Cutting blade for a robotic mower that trims a little every day and leaves the clippings in the lawn.

- Cut at least 220 mm wide. The nose caster sweeps to 133 mm from the blade's axis.
- The boss above it has a 16 mm centring spigot, 1.8 mm long, and a flat seat 44 mm across.
- Four M5 threads in the seat: 15 mm from the axis at 45 and 225 degrees, 17 mm at 120 and 300 degrees, seen from above.
- It turns anticlockwise seen from above, at 2,800 rpm, on a motor of 0.25 N m.
- It must stop within 2 s; the motor can brake with 0.44 N m at most.
- It meets twigs, small stones and wet grass, and should go a season between sharpenings.
- Needed: 8,000 a year, and spares.

Stainless 420 hardens to about 50 HRC and resists rust in wet clippings, so it should keep an edge for a season. The blank is stamped from 2 mm sheet, hardened, and then ground.

Four arms cut each blade of grass several times, which keeps the clippings short. The tips run at 124.5 mm, about 9 mm inside the caster's sweep. Each arm narrows from a broad root to an 18 mm tip, so the weight stays near the middle. The inertia comes to about 0.0012 kg m², and stopping from 293 rad/s in 2 s takes 0.18 N m, within the motor's reach.

The leading edges slant back toward the tips, so grass and twigs slide outward along them. Each is ground at 25 degrees from above over the outer 55 mm. The edge therefore lies at the underside, where the height is measured. A 0.2 mm land is left so that stones don't chip it.

The centre hole is 16.2 mm and does the centring; the screw holes are 5.5 mm.

CAD program (FreeCAD, mm):

```python
"""Star blade."""

import math

import FreeCAD as App
import Part
from FreeCAD import Vector

BLADE_R, BLADE_ROOT_R, BLADE_TIP, BLADE_THICK, BEVEL, BEVEL_LENGTH = 124.5, 44, 18, 2, 25, 55
BLADE_HOLES = [(15, 45), (17, 120)]  # radius and angle of two balanced pairs, which fit only with the bevels up
SPIGOT_D = 16
BLADE_LAND = 0.2


def tan(degrees):
    return math.tan(math.radians(degrees))


def polar(r, degrees):
    return Vector(r * math.cos(math.radians(degrees)), r * math.sin(math.radians(degrees)), 0)


def turned(point, degrees):
    return App.Rotation(Vector(0, 0, 1), degrees).multVec(point)


def rounded(corners):
    """An outline through corners (point, radius)."""
    arcs = []
    for k, (here, r) in enumerate(corners):
        back, on = ((corners[i % len(corners)][0] - here).normalize() for i in (k - 1, k + 1))
        half = back.getAngle(on) / 2
        middle = here + (back + on).normalize() * (r / math.sin(half) - r)
        arcs.append(Part.Arc(here + back * (r / math.tan(half)), middle, here + on * (r / math.tan(half))))
    return closed(arcs)


def closed(arcs):
    """A wire of these arcs, with a straight line from the end of each to the start of the next."""
    edges = []
    for a, b in zip(arcs, arcs[1:] + arcs[:1]):
        edges += [a.toShape(), Part.LineSegment(a.EndPoint, b.StartPoint).toShape()]
    return Part.Wire(edges)


def blade_arm():
    """One arm's corners: the heel and the point of its tip, and the root ahead of it."""
    return [
        Vector(BLADE_R - 8, -BLADE_TIP / 2, 0),
        Vector(math.sqrt(BLADE_R ** 2 - (BLADE_TIP / 2) ** 2), BLADE_TIP / 2, 0),
        polar(BLADE_ROOT_R, 45),
    ]


def blade_corners():
    return [(turned(p, 90 * k), r) for k in range(4) for p, r in zip(blade_arm(), (1.5, 1, 8))]


def blade_edges():
    """The four cutting edges, each from past the tip inward."""
    point, root = blade_arm()[1:]
    way = (root - point).normalize()
    return [[turned(point + way * s, 90 * k) for s in (-5, BEVEL_LENGTH)] for k in range(4)]


def blade_screws():
    return [polar(r, angle + turn) for r, angle in BLADE_HOLES for turn in (0, 180)]


def make_star_blade():
    blade = Part.Face(rounded(blade_corners())).extrude(Vector(0, 0, BLADE_THICK))
    cuts = [Part.makeCylinder(SPIGOT_D / 2 + 0.1, BLADE_THICK + 2, Vector(0, 0, -1))]
    for p in blade_screws():
        cuts.append(Part.makeCylinder(2.75, BLADE_THICK + 2, p - Vector(0, 0, 1)))
    for start, end in blade_edges():
        inward = Vector(0, 0, 1).cross(end - start).normalize()
        wedge = [start + inward * s + Vector(0, 0, z) for s, z in ((-1, BLADE_LAND - tan(BEVEL)), (6, BLADE_LAND + 6 * tan(BEVEL)), (-1, 4))]
        cuts.append(Part.Face(Part.makePolygon(wedge + wedge[:1])).extrude(end - start))
    for tool in cuts:
        blade = blade.cut(tool)
    return blade


result = make_star_blade()
Part.show(result)
```
